A spinning ring on a toy must run freely forward and stop dead in reverse, when one of two studs on its gear meets this part. From its 1.5 mm pivot pin, y toward the gear's axis and z up, that axis is at (11.5, 4.0) mm; the studs are 2.2 mm thick on a 6 mm radius, and one must stop with its centre at (10.67, -1.94), pushing with 17 N. Along the pin from the frame's face, the studs reach from 2.7 to 4.5 mm, where the gear's face begins, and the pin's head is at 7.2; a spring 2.6 mm across pushes up at y = 5.3, 2.7 mm from the frame, from a base at z = -8.7 with 8.1 mm free length and 0.1 N/mm, and the frame has a ledge at z = -0.84, 2.15 to 4.1 mm behind the pivot. Yearly need: 100,000.

Running forward, the studs must slide over it lightly; in reverse it becomes a strut. Nylon is tough and slides well, and the shape moulds without slides.

The top slopes down toward the gear, so a forward stud presses the nose down against the spring. The end face is 2.3 mm long and lies on a radius of the gear. The stud's push passes 1.6 mm above the pivot, which turns the tail down onto the ledge. That gives about 7 N at the tail's end, 4 mm behind the pivot, and 16 MPa where the tail leaves the hub. The face runs on down to a heel just past the point where the push would aim at the pivot, so a slightly raised nose still holds.

The arm is 2.8 mm wide and overlaps the studs by 1.4 mm. The 6.8 mm hub with its 1.65 mm bore keeps it square, and a peg centres the spring.

CAD program (CadQuery, mm):

```python
"""Pawl. Stop pins that run forward press it down and pass. In reverse a pin meets its end, and its tail bears on the frame.
The end face runs down past the point where the pin's force aims at the pivot, so that neither play nor load lifts the pawl over the pin.
The origin is on the pivot's axis, at the hub's end by the pivot pin's head. X is the brief's y, Y is its z, and Z runs along the pivot pin to the frame, whose face is at Z = 7.
PAWL_AT and SPRING_Y count from the gear's axis."""

import math
import cadquery as cq

DRAFT = 0.8
SLOPE = math.tan(math.radians(DRAFT))
PLAY = 0.2
GEAR_X = -6
GEAR_W = 2.5
FRAME_X = 1
PIVOT_BORE = 1.65
STOP_PIN_D = 2.2
STOP_PIN_R = 6
STOP_ANGLE = 262
PAWL_AT = (-11.5, -4)
PAWL_HUB_D = 3.3
PAWL_TAIL = 4
PAWL_T = 1.6
PAWL_W = 2.8
PAWL_HEEL_R = 7.6               # from the axle to the lower end of the face that a stop pin meets
SPRING_D = 2.6
SPRING_Y = -6.2
SPRING_PEG_L = 1.4


def polar(radius, angle, centre=(0, 0)):
    return (centre[0] + radius * math.cos(math.radians(angle)), centre[1] + radius * math.sin(math.radians(angle)))


HUB_L = FRAME_X - PLAY - GEAR_X
PAWL_X = GEAR_X + GEAR_W + 0.4
SPRING_X = PAWL_X + PAWL_W / 2
PAWL_UNDER = PAWL_AT[1] - 2.2
PAWL_FACE = STOP_ANGLE - math.degrees(math.asin(STOP_PIN_D / 2 / STOP_PIN_R))
PAWL_HEEL = polar(PAWL_HEEL_R, PAWL_FACE)


def post(d, z0, z1, lean=SLOPE):
    """A round boss or pin with draft: diameter d at z1, growing toward z0."""
    return (
        cq.Workplane("XZ")
        .polyline([(0, z0), (d / 2 + abs(z1 - z0) * lean, z0), (d / 2, z1), (0, z1)])
        .close()
        .revolve(360, (0, 0, 0), (0, 1, 0))
    )


def mouth(d, z, way=1, size=0.25):
    """The lead-in chamfer of a hole whose face at z looks up (1) or down (-1)."""
    return post(d - 0.1, z, z - way * (size + 0.05), 1)


here = lambda y, z: (y - PAWL_AT[0], z - PAWL_AT[1])
tip, heel, seat = here(*polar(STOP_PIN_R - 0.7, PAWL_FACE)), here(*PAWL_HEEL), here(SPRING_Y + SPRING_D / 2 + 0.3, PAWL_UNDER)

peg = (
    post(1.3, 0, SPRING_PEG_L, 0.15)
    .rotate((0, 0, 0), (1, 0, 0), 90)
    .translate((*here(SPRING_Y, PAWL_UNDER), SPRING_X - GEAR_X))
)

pawl = (
    cq.Workplane("XY")
    .workplane(offset=PAWL_X - GEAR_X)
    .polyline([
        (-PAWL_TAIL, -PAWL_T / 2), (0, -PAWL_T / 2), (2.5, seat[1]), seat,
        heel, tip, (0, PAWL_T / 2), (-PAWL_TAIL, PAWL_T / 2 - 0.4),
    ])
    .close()
    .extrude(PAWL_W)
    .union(post(PAWL_HUB_D, SPRING_X - GEAR_X, 0))
    .union(post(PAWL_HUB_D, SPRING_X - GEAR_X, HUB_L))
    .union(peg)
    .cut(cq.Workplane("XY").circle(PIVOT_BORE / 2).extrude(HUB_L))
    .cut(mouth(PIVOT_BORE, 0, -1, 0.15))
)

result = pawl
```
